- The front body panel of a small passenger cart: it covers steering and electrics, carries the lamps and surrounds the dashboard. 100 a year.
- Datum: front axle x = 0 (rearward positive), centreline y = 0, road z = 0; mm.
- It lies on a cross beam whose top is at z 702, x -140 to -100. Pillar feet clamp it there with M8 bolts at y ±495 and ±535; 4.8 mm screws hold it at y ±200.
- The dashboard rises through it behind x -68, 1,150 wide.
- Tyres, 520 in diameter, reach y ±616 and rise 42.
- The bumper's top is at z 420, its face near x -500.
- Each lamp holder fills a five-sided opening with corners (y, z) 535, 668; 350, 668; 292, 622; 335, 545; 515, 570.
- Sun, snow, salt.

One large outdoor shell at 100 a year suits vacuum forming: a single-sided tool and ASA, which stands up to sunlight. The wall is 4 mm. The tool has about 1.4 m² of surface on a footprint of 0.7 m², so the sheet thins to about half: it must start at about 8 mm, and be blown up before the draw so that it thins evenly. The sides lean in 2 degrees so the shell leaves its tool, and the top edges are rounded to 28 mm so the sheet isn't drawn thin there.

The flat top lies at z 706, directly on the beam. The pillar feet clamp it through 9 mm holes, and two screws hold the middle.

The wheel arches open to z 598 above the axle. The tyre's top stands at 520 and rises 42, which leaves 36 mm. A lip round each arch stiffens the cut edge.

The nose stays about 100 mm behind the bumper's face, so the bumper meets a wall first. The lower edge ends at z 445, 25 mm above the bumper.

After forming, a router cuts the rim, the lamp openings with 0.5 mm all round, and the dashboard opening, 1,156 mm wide. A formed shell and its lamp holders vary by a few tenths, so with only 0.1 mm all round some holders wouldn't go in. The holders are glued in, and the glue fills the gap.

The model, in CadQuery:

```python
"""Cowl."""

from math import degrees, radians, tan
import cadquery as cq

SKIN = 4  # wall of formed and rotomoulded panels
CLEAR = {3: 3.4, 4: 4.5, 5: 5.5, 6: 6.6, 8: 9, 10: 11, 12: 13}
PASS = 5.5
SIDES = (-1, 1)  # left, right


def outline(corners, plane, grow=0):
    """A wire through corners (u, v) or (u, v, radius), grown or shrunk all round."""
    face = cq.Face.makeFromWires(cq.Wire.makePolygon([cq.Vector(*c[:2]) for c in corners], close=True))
    for u, v, *radius in corners:
        if radius:
            corner = min(face.Vertices(), key=lambda p: (p.Center() - cq.Vector(u, v)).Length)
            face = face.fillet2D(radius[0], [corner])
    wire = face.outerWire()
    if grow:
        wire = wire.offset2D(grow, "intersection")[0]
    return wire.moved(cq.Location(plane))


def oblong(u0, u1, v0, v1, *radius):
    """The corners of a rectangle."""
    return [(u0, v0, *radius), (u1, v0, *radius), (u1, v1, *radius), (u0, v1, *radius)]


def mirrored(corners):
    """Corners, and their images across the first axis."""
    return corners + [(u, -v, *r) for u, v, *r in reversed(corners) if v]


def prism(corners, plane, length, grow=0):
    """An outline on a plane, extruded along its normal."""
    return cq.Workplane(plane).add(outline(corners, plane, grow)).toPending().extrude(length)


def slab(corners, z0, z1):
    """An outline in plan, from z0 to z1."""
    return prism(corners, cq.Plane.named("XY", (0, 0, z0)), z1 - z0)


def border(faces):
    """The edges round a patch of faces."""
    edges = [e for f in faces for e in f.Edges()]
    return [e for e in edges if sum(e.isSame(other) for other in edges) == 1]


def creases(part):
    """The sharp edges at which a solid is hollow."""
    found = []
    faces = [(face, face.Edges()) for face in part.Faces()]
    for edge in part.Edges():
        middle = edge.positionAt(0.5)
        sides = [face.normalAt(middle).normalized() for face, edges in faces if any(edge.isSame(e) for e in edges)]
        if degrees(sides[0].getAngle(sides[-1])) > 3 and part.isInside(middle + (sides[0] - sides[-1]).normalized() * 0.2):
            found.append(edge)
    return found


def across(corners, y0, y1, grow=0):
    """An outline in side view, from y0 to y1."""
    return prism(corners, cq.Plane.named("XZ", (0, y0, 0)), y0 - y1, grow)


def along(corners, x0, x1, grow=0):
    """A section (y, z), from x0 to x1."""
    return prism(corners, cq.Plane.named("YZ", (x0, 0, 0)), x1 - x0, grow)


def drill(d, points, reach=20):
    """Cutters for holes through points, reaching so far to either side."""
    return cq.Workplane("XY").pushPoints(points).circle(d / 2).extrude(reach, both=True)


def both(x, y, z):
    """A point on the left and its image on the right."""
    return [(x, s * y, z) for s in SIDES]


COWL_TOP = 706
PILLAR_X = -120
FOOT_BOLT_Y = (495, 535)
PILLAR_BOLTS = [p for y in FOOT_BOLT_Y for p in both(PILLAR_X, y, COWL_TOP)]
COWL_BOTTOM, COWL_REAR, COWL_HALF, COWL_EDGE = 445, 130, 619, 28
COWL_PLAN = mirrored([(-432, 0, 2200), (-332, COWL_HALF, 70), (400, COWL_HALF)])
COWL_ROWS = [(420, 0), (515, 5), (526, 7), (537, 11), (563, 24), (585, 32), (730, 70)]  # height, set-back
COWL_DRAFT = 2
BONNET = [(-450, 400), (-450, 600), (-168, COWL_TOP, 150), (55, COWL_TOP, 90), (305, 400)]
FRONT_ARCH = [(-297, 420), (-235, 545, 220), (-100, 598, 260), (COWL_REAR + 50, 598), (COWL_REAR + 50, 420)]
COCKPIT = oblong(-70, 300, -578, 578, 10)
BEZEL = [(535, 668, 14), (350, 668, 30), (292, 622, 20), (335, 545, 20), (515, 570, 20)]  # (y, z)
COWL_SCREWS = [(PILLAR_X, y, COWL_TOP) for y in (-200, 200)]


def cowl_form(inset):
    """The cowl as a solid, so far inside its outer face."""
    plans = [
        outline(COWL_PLAN, cq.Plane.named("XY", (back, 0, z - inset / 4)), (420 - z) * tan(radians(COWL_DRAFT)) - inset)
        for z, back in COWL_ROWS
    ]
    form = cq.Workplane(obj=cq.Solid.makeLoft(plans, True).clean())
    form = form.intersect(across(BONNET, -700, 700, -inset))
    rim = border([f for f in form.val().Faces() if f.BoundingBox().zmin > 590])
    form = form.newObject([e for e in rim if e.positionAt(0.5).x < COWL_REAR + 15]).fillet(COWL_EDGE - inset)
    form = form.union(across(FRONT_ARCH, inset - 650, 650 - inset, SKIN - inset))  # lips of the wheel arches
    form = form.intersect(
        across([(-500, 434 - inset), (COWL_REAR + 40, 434 - inset), (COWL_REAR + 15, 800), (-500, 800)], -700, 700)
    )
    hollows = [e for e in creases(form.val()) if abs(e.positionAt(0.5).y) > 600 or e.positionAt(0.5).x > 0]
    return form.newObject(hollows).fillet(10 + inset)


def make_cowl():
    cowl = (
        cowl_form(0)
        .cut(cowl_form(SKIN))
        .intersect(slab(oblong(-500, COWL_REAR, -COWL_HALF, COWL_HALF), COWL_BOTTOM, 800))
        .cut(slab(COCKPIT, 500, 800))
    )
    for s in SIDES:
        cowl = cowl.cut(along([(s * y, z, r) for y, z, r in BEZEL], -450, -200, grow=0.5))  # shell and lamp holders vary by a few tenths
    return cowl.cut(drill(CLEAR[8], PILLAR_BOLTS)).cut(drill(PASS, COWL_SCREWS))


result = make_cowl()
```
